Design the joint between a drone's landing leg and its skid, 800 a year.

Datum: the point where the two axes cross at right angles, z up the leg, y along the skid. The leg is a 20 mm tube that ends at z 9 and has an M3 cross hole along x at z 25. The skid is a 16 mm tube that runs straight through. Both have 1 mm walls, and their outsides vary by 0.1 either way.

The leg leans 21 degrees, and the ground is 13 mm below the skid's axis. When the drone stands unloaded, only the rubber feet at the skid's ends may touch it.

A 2 g landing puts 165 N upwards on each leg, at first through a foot 228 mm along the skid. The skid must not slide or turn in the joint, and the leg must not pull out when the drone is lifted by its body. Two joints are lined up on one skid on the bench before they are tightened, and either tube can be replaced later.

Both tubes must be free to line up and then be held, so the tee is slit and clamps the skid, and a cross bolt holds the leg in a plain bore. A 1.2 slit runs from the outer side, +x, into the skid's bore, and leaves the leg's seat whole.

Two M2.5 screws sit in a lug on that side, 11.5 either side of the leg's axis and 12 out from the skid's, and squeeze the 30 mm long skid seat. Their heads are on top, where a key reaches them beside the leg. An M3 bolt through the leg at z 25 keeps it from pulling out.

The skid's bore is 16.12 and the leg's 20.12 once anodised, so that each takes a tube that is 0.1 over. A single slit from the top through both seats would clamp both tubes, but the leg can prop it open: the halves swing about the skid's underside, so the leg's mouth closes 4.6 times as far as the skid's seat. Even with bores of 16.05 and 20.25, a 15.9 skid needs 0.15 at its seat and so 0.69 at the mouth, where a 20.1 leg leaves 0.15, and the skid stays loose.

With the slit at the side, only the jaw under the skid moves, and the leg doesn't touch it. A 15.9 skid needs 0.22 at its seat. The jaw swings about the far wall, so the slit's lips close 2.6 times as far, which is 0.57 of their 1.2. Bending the jaw so far takes about 270 N of the 1000 N that the two screws give at 0.25 N m, and the rest grips the skid. The landing twists the skid by 165 x 0.228 = 37.6 N m, which over some 20 mm of seat is 1.9 kN on one end of the jaw. The screw there takes 0.44 of it, 0.83 kN, where an M2.5 of class 8.8 stands 1.9 kN. With that push spread round the skid's underside, and a 15.9 skid, the jaw is bent by some 4 N m. Half its length carries this, 15 mm, and it is 2.54 thick: 4000 / (15 x 2.54 x 2.54 / 6) is about 250 MPa, where 7075-T6 yields at about 500. A jaw of 1.54 would see about 500, and 6061 yields at 275. A 19.9 leg has 0.22 of play, which the bolt isn't relied on to nip in a whole collar; such a leg is packed with shim. The leg stands on a shoulder at z 9, which takes the landing's push; a phenolic skid is too weak for that landing, and a carbon one is to be tested.

The wall is about 1.5 round the leg and 2.5 round the skid, but the shoulder is only 0.9 thick over the skid, which backs it. The skid sleeve reaches 10.6 below its axis, 2.4 off the ground when unloaded; the lug is on the side that the lean lifts, and stays higher. It is milled from 7075-T6 and anodised.

The model, in FreeCAD:

```python
"""Skid tee. Slit from its outer side, +x, to the skid, which the two screws in its lug squeeze; a cross bolt holds the leg in a plain bore."""

import FreeCAD as App
import Part
from FreeCAD import Vector

M3_CLEAR = 3.2
M25 = 2.5
M25_CLEAR = 2.7
LEAD_IN = 0.4
LEG_D = 20
SKID_D = 16
SLIT = 1.2
CLAMP_PLAY = 0.12  # the anodised seats take a tube that is 0.1 over
TEE_SEAT = 9
TEE_WALL, TEE_H, TEE_L, TEE_BOLT_Z = 1.6, 32, 30, 25
TEE_JAW = 2.6  # the wall round the skid; its lower half takes the landing's twist, in 7075-T6
TEE_LUG_OUT, TEE_SCREW_X, TEE_SCREW_Y = 15, 12, 11.5  # the lug is at the side, so that the leg cannot prop the slit open
LUG_W, LUG_R = 10, 3
SIDES = (1, -1)
X, Y, Z = Vector(1, 0, 0), Vector(0, 1, 0), Vector(0, 0, 1)


def lead_in(d, mouth, inward):
    """Chamfers the mouth of a bore."""
    return Part.makeCone(d / 2 + LEAD_IN, d / 2, LEAD_IN, mouth, inward)


TEE_LEG_R, TEE_SKID_R = LEG_D / 2 + TEE_WALL, SKID_D / 2 + TEE_JAW
TEE_PROFILE = [(0, 0), (TEE_SKID_R - 0.1, 0), (TEE_LEG_R, TEE_SEAT - 1), (TEE_LEG_R, TEE_H), (0, TEE_H)]


points = [Vector(0, y, z) for y, z in TEE_PROFILE]
leg = Part.Face(Part.makePolygon(points + points[:1])).revolve(Vector(0, 0, 0), Z, 360)
skid = Part.makeCylinder(TEE_SKID_R, TEE_L, Vector(0, -TEE_L / 2, 0), Y)
lug = Part.makeBox(TEE_LUG_OUT, TEE_L, LUG_W, Vector(0, -TEE_L / 2, -LUG_W / 2))
corners = [
    e for e in lug.Edges
    if abs(e.CenterOfMass.x - TEE_LUG_OUT) < 1e-6 and abs(e.CenterOfMass.z) < 1e-6 and e.BoundBox.ZLength > LUG_W / 2
]
lug = lug.makeFillet(LUG_R, corners)
tee = leg.fuse(skid).fuse(lug).removeSplitter()

cutters = [
    Part.makeCylinder(SKID_D / 2 - TEE_WALL, TEE_H),
    Part.makeCylinder((LEG_D + CLAMP_PLAY) / 2, TEE_H - TEE_SEAT, Vector(0, 0, TEE_SEAT)),
    lead_in(LEG_D + CLAMP_PLAY, Vector(0, 0, TEE_H), -Z),
    Part.makeCylinder((SKID_D + CLAMP_PLAY) / 2, TEE_L, Vector(0, -TEE_L / 2, 0), Y),
    lead_in(SKID_D + CLAMP_PLAY, Vector(0, -TEE_L / 2, 0), Y),
    Part.makeCylinder(M3_CLEAR / 2, 2 * TEE_LUG_OUT, Vector(-TEE_LUG_OUT, 0, TEE_BOLT_Z), X),
]
for s in SIDES:
    cutters.append(Part.makeCylinder(M25 / 2, LUG_W, Vector(TEE_SCREW_X, s * TEE_SCREW_Y, -LUG_W / 2)))
    cutters.append(Part.makeCylinder(M25_CLEAR / 2, LUG_W / 2, Vector(TEE_SCREW_X, s * TEE_SCREW_Y, 0)))
cutters.append(Part.makeBox(2 * TEE_LUG_OUT, 2 * TEE_L, SLIT, Vector(0, -TEE_L, -SLIT / 2)))
for cutter in cutters:
    tee = tee.cut(cutter)

result = tee.removeSplitter()
Part.show(result)
```
